Toy robots that dance on smooth floors need grip. Each of this robot's four driven wheels gets a tyre, 400,000 a year in all.

- The wheel's seat is 17 mm across and 4 mm wide, with twelve small ribs 0.3 mm high across it.
- A flange 19.4 mm across closes the seat on the inner side. The outer side is open, and the tyre goes on from there without glue.
- The axle runs 11 mm above the floor.
- The shoe's heel curves in behind the wheel and passes within about 1 mm of the tyre's outer corner.
- In use each tyre carries about 0.6 N at 160 rpm. When a child leans on the robot and pushes, each foot's axle takes 0.3 N m, shared by two tyres, so each tyre must pass 14 N along the floor without turning on the wheel.
- Floors: wood, tile, laminate and table tops. It should leave no marks.

Grip on smooth floors calls for soft rubber, and natural rubber, pressed in a two-plate mould, gives it cheaply. Marking depends on the compound and is to be tested.

The axle's height sets the outside at 22 mm, and the seat sets the width at 4 mm. The inside is 16.6 mm, so the tyre stretches by 0.4 mm, or 2.4 %, over the 17 mm seat. That stretch presses it on to the ribs, which stop it from turning. Whether they hold at 14 N, or 154 mN m, is to be tested.

Both outer edges have a radius of 1.2 mm. The stretched tyre grows slightly, and the rounding keeps its corner away from the heel. It also makes the two sides alike, so the tyre can go on either way round. Twenty-four half-round grooves of 0.5 mm radius cross the tread.

The model, in FreeCAD:

```python
"""Tyre."""

import FreeCAD as App
import Part
from FreeCAD import Vector

TYRE_D = 22
TYRE_WIDE = 4
RIM_D = 17
TREADS = 24
TYRE_SHOULDER = 1.2  # its radius keeps the stretched tyre off the inside of the heel

Z = Vector(0, 0, 1)

tyre = Part.makeCylinder(TYRE_D / 2, TYRE_WIDE)
tyre = tyre.cut(Part.makeCylinder(RIM_D / 2 - 0.2, TYRE_WIDE))  # stretched on
shoulders = [
    e for e in tyre.Edges
    if isinstance(e.Curve, Part.Circle) and abs(e.Curve.Radius - TYRE_D / 2) < 1e-6
]
tyre = tyre.makeFillet(TYRE_SHOULDER, shoulders)

tread = Part.makeCylinder(0.5, TYRE_WIDE, Vector(TYRE_D / 2, 0, 0))
treads = [tread.rotated(Vector(), Z, i * 360 / TREADS) for i in range(TREADS)]
tyre = tyre.cut(treads)

result = tyre.rotated(Vector(), Z, 180 / TREADS)
Part.show(result)
```
